Finish for the wrist edge of a fingerless glove, where the cloth is gripped and stretched each time it is put on.

Datum: the cuff's wrist edge, with heights measured toward the fingers.

- Cuff: back and palm are flat and 33 mm wide at the edge, joined by half-rounds of 15 mm outside radius. The half-round on the thumb's side leans 13° outward as it rises.
- Slit: 3.2 mm wide, in the back, its centre 3.5 mm from where the thumb's side begins to turn. It must be able to open.
- A closing tab lies over the back, its lower edge 4.3 mm up.
- Pull when the glove is put on: up to 20 N.
- The finished edge must run level all round.
- 20,000 a year.

The slit already interrupts the edge, so the binding is one strip that starts at one side of it, passes round the palm and ends at the other. It needs no other joint, and the slit stays free. Its length is about 160 mm.

A width of 4 mm keeps it 0.3 mm below the closing tab. In 1 mm cloth, 20 N gives 20 / (4 × 1) = 5 MPa.

The leaning thumb side decides the outline. Round a half-round that leans 13°, a straight tape would climb away from the edge. The flat strip therefore turns through 2 × 13 = 26° there, along a smooth curve, and lies level once it is wrapped. Round the other side it runs straight. Such an outline cannot come off a roll of tape, so it is die-cut from binding cloth.

The part in CadQuery (millimetres):

```python
"""Cuff binding."""

import math
import cadquery as cq

SOUND_T = 1.5
BINDING_T = 1
SOUND_R = 15
SOUND_LEFT, SOUND_RIGHT, SOUND_FLARE = -14.5, 18.5, 13  # where the back turns into the sides at the wrist, and how far the thumb's side leans
SLIT_X, SLIT_W = 15, 3.2


def sin(degrees):
    return math.sin(math.radians(degrees))


def cos(degrees):
    return math.cos(math.radians(degrees))


width = 4
radius = SOUND_R + BINDING_T
inner = radius - BINDING_T
lean = width * sin(SOUND_FLARE) / cos(SOUND_FLARE)


def level(angle, y):
    """A smooth edge round a half roll of the thumb's side that keeps the height y."""
    return (y + (SOUND_R - SOUND_T / 2) * sin(angle) * sin(SOUND_FLARE)) / cos(SOUND_FLARE)


def spot(angle, r, y):
    """The point at radius r of the thumb's side roll, on the edge of height y."""
    out, along = r * sin(angle), level(angle, y)
    return cq.Vector(
        -SOUND_RIGHT - out * cos(SOUND_FLARE) - along * sin(SOUND_FLARE),
        along * cos(SOUND_FLARE) - out * sin(SOUND_FLARE),
        r * cos(angle) - radius,
    )


def flat(x, z):
    """Flat cloth from the leaning edge of the thumb's side to x, with its underside at z."""
    return (
        cq.Workplane("XY", origin=(0, 0, z))
        .polyline([(-SOUND_RIGHT, 0), (x, 0), (x, width), (-SOUND_RIGHT - lean, width)])
        .close()
        .extrude(BINDING_T)
    )


middle = flat(-SOUND_LEFT, -BINDING_T)
thumb_end = flat(-SLIT_X - SLIT_W / 2, -2 * radius)

# the straight side: a half roll and the flat that runs back to the slit
left_end = -SLIT_X + SLIT_W / 2
left = (
    cq.Workplane("XZ")
    .moveTo(-SOUND_LEFT, 0)
    .threePointArc((-SOUND_LEFT + radius, -radius), (-SOUND_LEFT, -2 * radius))
    .lineTo(left_end, -2 * radius)
    .lineTo(left_end, -2 * radius + BINDING_T)
    .lineTo(-SOUND_LEFT, -2 * radius + BINDING_T)
    .threePointArc((-SOUND_LEFT + inner, -radius), (-SOUND_LEFT, -BINDING_T))
    .close()
    .extrude(-width)
)

# the thumb's side, lofted round its leaning roll
sections = [
    cq.Wire.makePolygon(
        [spot(angle, radius, 0), spot(angle, radius, width), spot(angle, inner, width), spot(angle, inner, 0)],
        close=True,
    )
    for angle in range(0, 181, 12)
]
thumb = cq.Workplane(obj=cq.Solid.makeLoft(sections))

result = middle.union(left).union(thumb).union(thumb_end)
```
